Two of these friction rings, one on each face of a 95.6 mm steel disc, must together hold a motor shaft against 8.5 N m when the power fails. Springs press the disc with 416 N between two ground steel faces: one reaches from 39 to 114 mm in diameter, the other from 64 to 116 mm. The brake holds and only rarely stops a turning shaft, in a closed and dry housing that gets hot; 40,000 rings are needed a year.

Torque comes from friction, force and radius, and the force is given. I count on a friction of only 0.28 from a phenolic compound. The mean radius must then be at least 8.5 / (2 × 0.28 × 416) = 36.5 mm.

So the ring goes as far out as the disc allows: 94 mm outside, 0.8 mm inside the disc's rim. With a bore of 72 mm its mean radius is 41.7 mm, and the pair holds 9.7 N m. The bore also keeps the ring wholly on the smaller steel face, which starts at 64 mm.

Pressure is 416 N / 2,870 mm² = 0.15 MPa. That is light, so 1.2 mm of thickness is enough for a brake that seldom slips. The compound is hot-pressed in a shut mould. A plain flat ring fills evenly and has its whole back for bonding.

CAD program (build123d, mm):

```python
"""Brake lining."""

from build123d import *

LINING_T = 1.2
LINING_D = 94
LINING_BORE = 72


def outline(*corners, plane=Plane.XY):
    """A closed sketch through corners; a third number rounds that corner."""
    clockwise = sum(a[0] * b[1] - a[1] * b[0] for a, b in zip(corners, corners[1:] + corners[:1])) < 0
    with BuildSketch() as sketch:
        with BuildLine():
            Polyline(*[c[:2] for c in corners[::-1 if clockwise else 1]], close=True)
        make_face()
        for corner in (c for c in corners if len(c) > 2):
            fillet(sketch.vertices().sort_by_distance((*corner[:2], 0))[0], corner[2])
    return plane * sketch.face()


def section(*corners):
    """A half section in radius and z, to revolve."""
    return outline(*corners, plane=Plane.XZ)


def ring_section(bore, outside, z0, z1, edge=0):
    a, b = bore / 2, outside / 2
    if not edge:
        return section((a, z0), (b, z0), (b, z1), (a, z1))
    return section((a + edge, z0), (b - edge, z0), (b, z0 + edge), (b, z1 - edge), (b - edge, z1), (a + edge, z1), (a, z1 - edge), (a, z0 + edge))


with BuildPart() as lining:
    revolve(ring_section(LINING_BORE, LINING_D, 0, LINING_T), Axis.Z)

result = lining.part
```
